Each suction pad on a glass lifter comes off without tools. The part wanted here is what you pull out.

- It passes through two steel brackets, 5 mm thick, with slots 12.2 mm wide, and through an arm of 2.5 mm wall between them with 12.2 mm holes.
- The brackets' outer faces are 82 mm apart; the gap between bracket and arm is 1 mm on each side.
- A spring clip of 2.5 mm wire, made for pins of 9 to 13 mm, secures the far end.
- With half of the pads lost, the pad pulls with up to 2.0 kN, at worst all of it on one bracket.
- The pad rocks and slides on it at every grip, in dust and rain.
- 800 are needed a year.

The load is small for a pin that fills the holes. One side takes 2.0 kN at worst, with a lever of 4.75 mm from bracket to arm wall, which bends a 12 mm pin by only 57 MPa. Wear decides the material: quenched and tempered 42CrMo4 is harder than the plates that rub on it, so the pin keeps its shape.

It is turned to 11.95 mm, a quarter of a millimetre loose, so that it slides out by hand even when dirty. A head of 20 x 4 mm stops it against one bracket and gives fingers a hold.

The 3 mm clip hole is centred 84 mm from the head. Its near edge then lies half a millimetre outside the far bracket. Another 7 mm of pin follow, chamfered to find the holes. Zinc plating keeps rust from locking it in.

The model, in CadQuery:

```python
"""Pad pin."""

import math
import cadquery as cq

CHAMFER = 1
CENTRE_D = 2.5  # 60 degree centre hole in the end of a slender pin
BRACKET_T = 5
BRACKET_IN = 36
PAD_PIN_D = 11.95
PAD_PIN_HEAD = (20, 4)
PAD_PIN_HOLE_D = 3
PAD_PIN_END = 7
PAD_PIN_PLAY = 0.5
PAD_PIN_HOLE = 2 * (BRACKET_IN + BRACKET_T) + PAD_PIN_HOLE_D / 2 + PAD_PIN_PLAY

d = PAD_PIN_D
head = PAD_PIN_HEAD
hole = PAD_PIN_HOLE
hole_d = PAD_PIN_HOLE_D
end = PAD_PIN_END

centre_hole = cq.Workplane(obj=cq.Solid.makeCone(
    CENTRE_D / 2, 0, CENTRE_D / 2 / math.tan(math.radians(60 / 2)),
    pnt=cq.Vector(0, 0, -hole - end), dir=cq.Vector(0, 0, 1),
))
cross_hole = (
    cq.Workplane("YZ", origin=(0, 0, -hole))
    .circle(hole_d / 2)
    .extrude(d, both=True)
)

pin = (
    cq.Workplane("XY")
    .circle(head[0] / 2)
    .extrude(head[1])
    .union(cq.Workplane("XY").circle(d / 2).extrude(-(hole + end)))
    .faces("<Z or >Z")
    .edges()
    .chamfer(CHAMFER)
    .cut(cross_hole)
    .cut(centre_hole)
)

result = pin
```
